This panel closes the back of a box-shaped rabbit robot and shows its two hind feet from behind. One is needed a year. Heights are from the floor, widths from the middle.

- The box is 204 mm wide and its top is at 244 mm.
- The side walls turn in behind the panel as flat laps, 74 to 99 mm either side of the middle and from 46 mm up.
- A floor-panel tab, 44 mm wide and 43 to 46 mm up, reaches 1.3 mm past the laps' outer faces. The panel stands on it.
- A switch shelf fixed inside has an opening 26 mm wide and 36 mm high, starting at 110 mm. A finger reaches in and presses down with up to 15 N.
- When the robot rocks back, the panel drops 2.8 mm. Floor edges 2 mm high must still pass under the feet.
- Dry room.

The panel needs an exact outline and little strength, so I laser-cut it from 1.5 mm kraft card, feet and all. A single piece needs no tool that way.

It is 204 mm wide and runs from 40 to 244 mm, so it covers both laps for gluing. A notch open at the bottom drops over the tab, with 0.4 mm play each side and a 2 mm lead-in. Its top edge rests on the tab at 46 mm. The 15 N press gives 15 / (44 × 1.3) = 0.26 MPa there, little for card.

The window matches the shelf's 26 × 36 mm opening, with 3 mm corner radii.

The feet are 72 mm wide, centred 61 mm from the middle, and rounded below. Their lowest points are 6.5 mm up. Less the 2.8 mm drop, 3.7 mm remain, enough for a 2 mm edge.

The part in FreeCAD (millimetres):

```python
"""Rear wall."""

import FreeCAD as App
import Part
from FreeCAD import Vector

BOARD = 1.5  # the shop has no corrugated board, so the carton is solid kraft card
WALL_PLAY = 0.4  # where the folded carton sets the place
CARTON = 204
WALL_BOTTOM, WALL_TOP = 40, 244
END_FOOT = (72, 61, 6.5)
FOOT_STRAIGHT = 12
DECK_BOTTOM = 43
DECK_PLY = 3
DECK_TOP = DECK_BOTTOM + DECK_PLY
DECK_TAB, DECK_TAB_LEAD_IN = 44, 2
MOUNT_CORNER = 3
SWITCH_Z = 110
SWITCH_WINDOW = (26, 36)


def foot_outline(foot):
    """Hangs from Y = 0."""
    width, _, clearance = foot
    left, right = Vector(-width / 2, -FOOT_STRAIGHT, 0), Vector(width / 2, -FOOT_STRAIGHT, 0)
    sides = Part.makePolygon([left, Vector(-width / 2, 0, 0), Vector(width / 2, 0, 0), right])
    arc = Part.Arc(right, Vector(0, clearance - WALL_BOTTOM, 0), left).toShape()
    return Part.Face(Part.Wire(sides.Edges + [arc]))


def feet():
    outlines = []
    for way in (-1, 1):
        outlines.append(foot_outline(END_FOOT).translated(Vector(way * END_FOOT[1], WALL_BOTTOM, 0)))
    return [outline.extrude(Vector(0, 0, BOARD)) for outline in outlines]


def switch_window():
    width, height = SWITCH_WINDOW
    window = Part.makeBox(width, height, BOARD, Vector(-width / 2, SWITCH_Z, 0))
    corners = [e for e in window.Edges if e.BoundBox.ZLength > BOARD / 2]
    return window.makeFillet(MOUNT_CORNER, corners)


def deck_slot():
    half, lead_in = DECK_TAB / 2 + WALL_PLAY, DECK_TAB_LEAD_IN
    side = [(half + lead_in, WALL_BOTTOM), (half, WALL_BOTTOM + lead_in), (half, DECK_TOP)]
    points = side + [(-x, y) for x, y in side[::-1]]
    outline = Part.makePolygon([Vector(x, y, 0) for x, y in points + points[:1]])
    return Part.Face(outline).extrude(Vector(0, 0, BOARD))


panel = Part.makeBox(CARTON, WALL_TOP - WALL_BOTTOM, BOARD, Vector(-CARTON / 2, WALL_BOTTOM, 0))
panel = panel.multiFuse(feet()).removeSplitter()
panel = panel.cut(switch_window()).cut(deck_slot())

result = panel.removeSplitter()
Part.show(result)
```
